Spindle of a vertical vacuum pump, 51,000 rpm. Heights are from the lower bearing's underside.

- Bearings: 10 bore, 8 wide, at 0 and 123.
- Motor cage: 14 bore, shrunk on, from 20 to 54; the motor's bore is 28.8.
- Slinger: 10.03 bore, 115 to 123. Sleeve: same bore, 131 to 143.4, with a 1 mm cross-hole at 132.5.
- Rotor: 9.000 bore, 143.4 to 163.4. Spin and heat open it by up to 0.023 relative to the shaft; it must stay centred. It is fitted hot over a chilled shaft.
- Nut above the rotor: M8 × 1 with a 9.00 pilot, pulling 7.5 kN through rotor, sleeve, bearing and slinger.
- Oil pickup below: M8 × 1 with a 10.03 pilot. Its oil must reach the sleeve's hole.
- The rotor overhangs, so bending stiffness matters.
- 600 a year.

The shaft is turned from 42CrMo4 bought at 30 HRC, gun-drilled and ground, so no hardening follows to bend it.

Between cage and slinger it swells to 22 mm, six times as stiff as 14 mm would be. The step at 115 also takes the nut's clamp. The weakest section under that pull, the 6.6 mm thread relief above the rotor, carries 7,500 / 34 = 220 MPa.

The rotor's land is 9.025 and only 9 mm long: just more than the 0.023 the bore opens. Each shaft is gauged and paired with its rotor, because little is left over. Above the land an 8.98 stem guides the rotor and pilots the nut.

Bearing seats are 10.01, the cage seat 14.03. Short ramps lead onto the seats.

A 4 mm bore brings oil to two 1 mm holes and a 9.2 mm waist, which feeds the sleeve's hole at any angle.

CAD program (FreeCAD, mm):

```python
"""Shaft."""

import FreeCAD as App
import Part
from FreeCAD import Vector

CLOSE = 0.02
SHRINK = 0.03
FINE, RELIEF_W, RELIEF = 1, 2, 1.4  # pitch of the fine threads; their relief, wide and under size
FOOT_H = 3
STAND_H = 57
BASE_H = 12
NOSE_H = 21
NOSE_LIP = 2
BODY_H = 75
SPIGOT_H = 9
ROW_H = 4
ROW_PITCH = 10
ROW_GAP = 1
BELL_H = 44
ROTOR_BORE = 9
ROTOR_SEAT_L = 20
ROTOR_SEAT_D, ROTOR_LAND_L, STEM_D = ROTOR_BORE + 0.025, 9, ROTOR_BORE - CLOSE
SHEET = 0.6
SPACER_H = ROW_PITCH - SHEET
MOTOR_L = 24
MOTOR_Z = 14
CAGE_L = 34
BEARING_W = 8
JOURNAL_D = 10.01
CARRIER_LIP = 2
SPRING_L = 18
SHAFT_D, CAGE_BORE, SHAFT_THREAD, SHAFT_TAIL, SHAFT_HEAD, SPAN = 22, 14, 8, 15, 15, 123
PILOT_L, RAMP_L, RAMP = 4, 1, 0.5  # ground pilots centre nut and pickup; a ramp, long and under size, leads onto each seat
OIL_BORE, JET_D, JET_Z, WAIST_D, WAIST_W = 4, 1, 1.5, 9.2, 2
SLINGER_H = 8
Z_BASE = FOOT_H + STAND_H
Z_BODY = Z_BASE + BASE_H
Z_DECK = Z_BODY + BODY_H
Z_STACK = Z_DECK + SPIGOT_H
Z_ROTOR = Z_STACK + SPACER_H - ROW_GAP - ROW_H
Z_SPRING = Z_BASE - NOSE_H + NOSE_LIP
Z_SHAFT = Z_SPRING + SPRING_L + CARRIER_LIP  # under the lower bearing
Z_SLEEVE = Z_SHAFT + SPAN + BEARING_W
Z_MOTOR = Z_BODY + MOTOR_Z
OIL_SLEEVE_H = Z_ROTOR + BELL_H - Z_SLEEVE
CAGE_TOP = Z_MOTOR + (MOTOR_L + CAGE_L) / 2 - Z_SHAFT
SHAFT_JET = SPAN + BEARING_W + JET_Z
SHAFT_HUB = SPAN + BEARING_W + OIL_SLEEVE_H
SHAFT_LAND = SHAFT_HUB + ROTOR_LAND_L
SHAFT_NUT = SHAFT_HUB + ROTOR_SEAT_L

root_d = SHAFT_THREAD - RELIEF
cage_d = CAGE_BORE + SHRINK
tail, head = -SHAFT_TAIL, SHAFT_NUT + SHAFT_HEAD
journal_top = SHAFT_HUB - FINE
stem_top = SHAFT_NUT + PILOT_L

# half section, as (diameter, height) corners
corners = [
    (OIL_BORE, tail),
    (root_d, tail),
    (SHAFT_THREAD, tail + RELIEF / 2),
    (SHAFT_THREAD, -PILOT_L - RELIEF_W),
    (root_d, -PILOT_L - RELIEF_W),
    (root_d, -PILOT_L),
    (JOURNAL_D - RAMP, -PILOT_L),
    (JOURNAL_D, -PILOT_L + RAMP_L),
    (JOURNAL_D, BEARING_W),
    (cage_d - RAMP, BEARING_W),
    (cage_d, BEARING_W + RAMP_L),
    (cage_d, CAGE_TOP),
    (SHAFT_D, CAGE_TOP),
    (SHAFT_D, SPAN - SLINGER_H),
    (JOURNAL_D, SPAN - SLINGER_H),
    (JOURNAL_D, SHAFT_JET - WAIST_W / 2),  # oil gallery under the sleeve
    (WAIST_D, SHAFT_JET - WAIST_W / 2),
    (WAIST_D, SHAFT_JET + WAIST_W / 2),
    (JOURNAL_D, SHAFT_JET + WAIST_W / 2),
    (JOURNAL_D, journal_top - RAMP_L),
    (JOURNAL_D - RAMP, journal_top),
    (ROTOR_SEAT_D, journal_top),
    (ROTOR_SEAT_D, SHAFT_LAND),
    (STEM_D, SHAFT_LAND + RAMP_L * (ROTOR_SEAT_D - STEM_D) / RAMP),
    (STEM_D, stem_top - RAMP_L),
    (STEM_D - RAMP, stem_top),
    (root_d, stem_top),
    (root_d, stem_top + RELIEF_W),
    (SHAFT_THREAD, stem_top + RELIEF_W),
    (SHAFT_THREAD, head - RELIEF / 2),
    (root_d, head),
    (0, head),
    (0, SHAFT_JET + WAIST_W),
    (OIL_BORE, SHAFT_JET + WAIST_W),
]
points = [Vector(d / 2, 0, z) for d, z in corners]
half = Part.Face(Part.makePolygon(points + points[:1]))
shaft = half.revolve(Vector(0, 0, 0), Vector(0, 0, 1), 360)

jet = Part.makeCylinder(JET_D / 2, SHAFT_D, Vector(0, -SHAFT_D / 2, SHAFT_JET), Vector(0, 1, 0))
result = shaft.cut(jet)
Part.show(result)
```
